The right door of a toy car also serves as the robot's forearm, swinging outward with the piece that carries it. Measured from the car's middle plane, the floor and the front axle, its only support is an ABS tongue, 19.3 to 28.9 mm behind the axle and 22.3 to 24.5 mm above the floor, which stands out from 28.3 to 31.4 mm. The front tyre is 26 mm across, centred 13.4 mm above the floor. Above the door is the cabin's side, 26 to 27 mm out at a height of 30 to 35 mm, and behind it the rear body, whose side is up to 32 mm out; the door may overlap that, but not its sill, which stands out to 33.6 mm from 49.6 mm behind the axle on; its top is 7 mm above the floor at that end, still under 7.5 mm at 69 mm behind the axle, and rises to 9.6 mm only at the rear wheel. In front of the door is the hood, whose rear edge reaches 0.7 mm behind the axle. Nothing should stand out beyond the wheels, at 35 mm. It sees light knocks and a child's grip, and 200,000 are made yearly.

A single tongue has to carry a panel about 70 mm long, so the door must be light and its seat stiff. I mould it in ABS, which can be cemented to the tongue, and draw it sideways so that the outside has no parting line across it.

The wall is 1.1 mm. Behind the two sunk panels it is set to 1.3 mm, so that 1 mm remains under their 0.3 mm recess. On the inside, a socket with 1.2 mm walls takes the last 2.8 mm of the tongue. It is 0.03 mm wider on each side, which leaves room for cement but places the door without a jig.

The front edge follows the tyre at 2 mm or more. The upper rear corner runs back over the rear body, so that the forearm ends square when the robot stands. A flare at the arch and a small mirror are moulded on.

The model, in FreeCAD:

```python
"""Right door, drawn as the left one and mirrored at the end.

x = 0 is the car's middle plane and z = 0 the floor; the nose points to -y, and the front axle lies at y = -46.3.
"""

import math

import FreeCAD as App
import Part
from FreeCAD import Vector

wall = 1.2
skin, thin_skin = 1.3, 1.1  # the door's wall: the first behind the two sunk panels, the second elsewhere
relief = 0.3  # depth of the two sunk panels
rib_draft = 0.7
arm_t = 2.2
door_tongue, tongue_z = (-27, -17.4, 31.4), 22.3  # from y, to y, out to x
door_rows = [
    (-46, (33.6, 4), (33.3, 9), (33, 20), (31.4, 28), (27.4, 31.2)),
    (-34, (33.6, 4), (33.2, 9), (33.2, 19), (32.2, 26), (27.2, 30.6)),
    (-22, (34, 4), (33.1, 8.5), (33.6, 13), (32.3, 26.8), (26.8, 31.6)),
    (-10, (34.5, 4), (33, 8.5), (33.6, 16), (32, 28.8), (26.5, 33.2)),
    (2, (34.9, 4), (33, 8.5), (33.4, 18), (31.5, 31.2), (26.3, 35.2)),
    (14, (35, 4), (33.1, 8.5), (33.6, 19), (31.4, 33.1), (26.1, 37)),
    (26, (35, 4), (33.4, 8.5), (34.6, 21), (32.4, 34.8), (26.6, 39.2)),
]
door_outline = [(-44.9, 29), (-39.5, 27.9), (-34.8, 24), (-31.6, 18), (-30, 5.3), (2.8, 5.3), (3.4, 7.5), (13.5, 18), (24.4, 32), (24.4, 40), (-44.9, 40)]
door_scoop = [(5, 12.6), (11, 29), (12.6, 40), (27, 40), (27, 12.6)]
door_scallop = [(-16, 15.4), (-14, 11.8), (2.6, 9.6), (4.8, 16.4)]


def box(u0, u1, v0, v1):
    return [(u0, v0), (u1, v0), (u1, v1), (u0, v1)]


def inset(outline, by):
    """The outline with every edge moved inward."""
    points = [complex(*p) for p in outline]
    turning = math.copysign(1, sum((a.conjugate() * b).imag for a, b in zip(points, points[1:] + points[:1])))
    moved = []
    for before, at, after in zip(points[-1:] + points, points, points[1:] + points[:1]):
        one, two = (turning * 1j * edge / abs(edge) for edge in (at - before, after - at))
        moved.append(at + by * (one + two) / (1 + (one * two.conjugate()).real))
    return [(p.real, p.imag) for p in moved]


def pad(outline, start, end, lean=0):
    """A side view (y, z) extruded from x = start to x = end; it narrows toward the end by the draft angle lean."""
    narrowed = inset(outline, abs(end - start) * math.tan(math.radians(lean)))
    near = [Vector(start, y, z) for y, z in outline]
    far = [Vector(end, y, z) for y, z in narrowed]
    loops = [near, far]
    for i in range(len(near)):
        loops.append([near[i - 1], near[i], far[i], far[i - 1]])
    faces = [Part.Face(Part.makePolygon(loop, True)) for loop in loops]
    return Part.makeSolid(Part.makeShell(faces))


def door_skin(depth=0):
    """The left door as a block out from the cabin's side; depth under its outer face."""
    wires = []
    for y, *line in door_rows:
        edge_x, edge_z = line[-1]
        outline = inset([*line, (edge_x - 3, edge_z + 1), (edge_x - 3, line[0][1])], depth)[: len(line) - 1]
        outline[0] = (outline[0][0], line[0][1] - depth)
        back = edge_x - 0.8 * depth
        outline += [(back, edge_z - 0.6 * depth), (back, outline[0][1])]
        wires.append(Part.makePolygon([Vector(x, y, z) for x, z in outline], True))
    return Part.makeLoft(wires, True, False, False, 8)


door = door_skin()
door = door.fuse(pad([(-31.2, 5.3), (-21, 5.3), (-23.4, 8), (-27, 8.6), (-29.2, 18.6), (-33, 25.2), (-35.6, 23), (-32.4, 17.6)], 31, 34.3, 8))  # flare of the wheel arch
door = door.fuse(pad([(-27.4, 28.4), (-24.2, 29), (-24.4, 33), (-26.6, 32.6)], 27, 33.4, 6))  # mirror
backing = [pad(inset(side_view, -1), 24, 38) for side_view in (door_scoop, door_scallop)]
door = door.cut(door_skin(thin_skin).cut(backing))
door = door.cut(door_skin(skin))
for side_view in (door_scoop, door_scallop):
    door = door.cut(pad(side_view, 38, 24, rib_draft).cut(door_skin(relief)))
door = door.common(pad(door_outline, 24, 38, rib_draft))

# A socket for the carrier's tongue
start, end, reach = door_tongue
socket = pad(box(start - wall, end + wall, tongue_z - wall, tongue_z + arm_t + wall), reach - 2.8, 35, -rib_draft)
door = door.fuse(socket.common(door_skin(skin / 2)))
door = door.cut(pad(box(start - 0.03, end + 0.03, tongue_z - 0.03, tongue_z + arm_t + 0.03), 26, reach))
door = door.removeSplitter()

result = door.mirror(Vector(0, 0, 0), Vector(1, 0, 0))
Part.show(result)
```
